This is the shaft of a direct-drive rotor motor on a crop-spraying drone; 80,000 a year. It carries the bell with the magnets and, on top of that, the propeller's yoke.

Measure from the face on which the bell sits, z up. Two 6004 bearings (20 × 42 × 12) lie at z -51 to -39 and -23 to -11, with a 16 mm spacer between their inner rings. The rings must be clamped on the shaft, and there is access from below. The bearing housing is 52 mm across and ends at z = -6.5. Bell and yoke have 16 mm reamed bores, together 7 mm deep, and four holes for M5 screws at (±19, ±11).

Lift is 311 N in hover and 500 N at worst. The magnets run 0.6 mm from the stator at a radius of 78 mm, so the bell mustn't tilt. Motor torque peaks at 32 N m and passes from bell to yoke.

Torque goes from the bell to the yoke above the flange, so the length between the bearings hardly feels it. That length is there to carry the lift and keep the 0.6 mm gap.

The flange is 56 mm across and 6 mm thick, which leaves room for four M5 threads and clears the housing by 0.5 mm. Turned from 56 mm bar, each shaft would start at 1.09 kg and end near 0.23. At 80,000 a year I forge the flange on instead, in 42CrMo4, and turn the fits.

The journal is 20.01 mm for a light press in the bearings. It ends at a 26 mm shoulder against the upper inner ring. An M8 thread in the lower end takes a screw and washer that draw both rings and the spacer up to that shoulder. The shaft stops 0.5 mm inside the lower bearing, so the washer presses on the ring and not on the shaft.

On top, a 15.96 mm pilot, 6 mm high, centres bell and yoke.

The model, in CadQuery:

```python
"""Motor shaft. The face on which the bell sits is at z = 97 here, not at 0."""

import cadquery as cq

BEARING_BORE = 20
BEARING_W = 12
LOW_BEARING = 46
HIGH_BEARING = 74
BELL_Z = 97
YOKE_SCREWS, YOKE_DECK, PILOT_D = [(19, 11), (19, -11), (-19, 11), (-19, -11)], 104, 16
SHAFT_END, SHAFT_SHOULDER, FLANGE_Z = LOW_BEARING + 0.5, HIGH_BEARING + BEARING_W, BELL_Z - 6
JOURNAL = BEARING_BORE + 0.01                        # k5
SHAFT = [(0, SHAFT_END), (9.4, SHAFT_END), (JOURNAL / 2, SHAFT_END + 0.6), (JOURNAL / 2, SHAFT_SHOULDER), (13, SHAFT_SHOULDER), (13, FLANGE_Z), (28, FLANGE_Z),
         (28, BELL_Z), (PILOT_D / 2 - 0.02, BELL_Z), (PILOT_D / 2 - 0.02, YOKE_DECK - 1.5), (PILOT_D / 2 - 0.52, YOKE_DECK - 1), (0, YOKE_DECK - 1)]

# M8 in the shaft end: 19 of thread, then the 6.8 drill three pitches deeper, with its point
TAP_R, TAP_DEPTH = 8 / 2, 19
DRILL_R, DRILL_DEPTH = 6.8 / 2, TAP_DEPTH + 3 * 1.25
END_HOLE = [(0, 0), (TAP_R, 0), (TAP_R, TAP_DEPTH), (DRILL_R, TAP_DEPTH), (DRILL_R, DRILL_DEPTH), (0, DRILL_DEPTH + 0.6 * DRILL_R)]

shaft = cq.Workplane("XZ").polyline(SHAFT).close().revolve(360, (0, 0, 0), (0, 1, 0))

end_hole = (
    cq.Workplane("XZ", origin=(0, 0, SHAFT_END))
    .polyline(END_HOLE).close()
    .revolve(360, (0, 0, 0), (0, 1, 0))
)

# M5 through the flange
yoke_holes = (
    cq.Workplane("XY", origin=(0, 0, BELL_Z))
    .pushPoints(YOKE_SCREWS)
    .circle(5 / 2)
    .extrude(-8)
)

result = shaft.cut(end_hole).cut(yoke_holes)
```
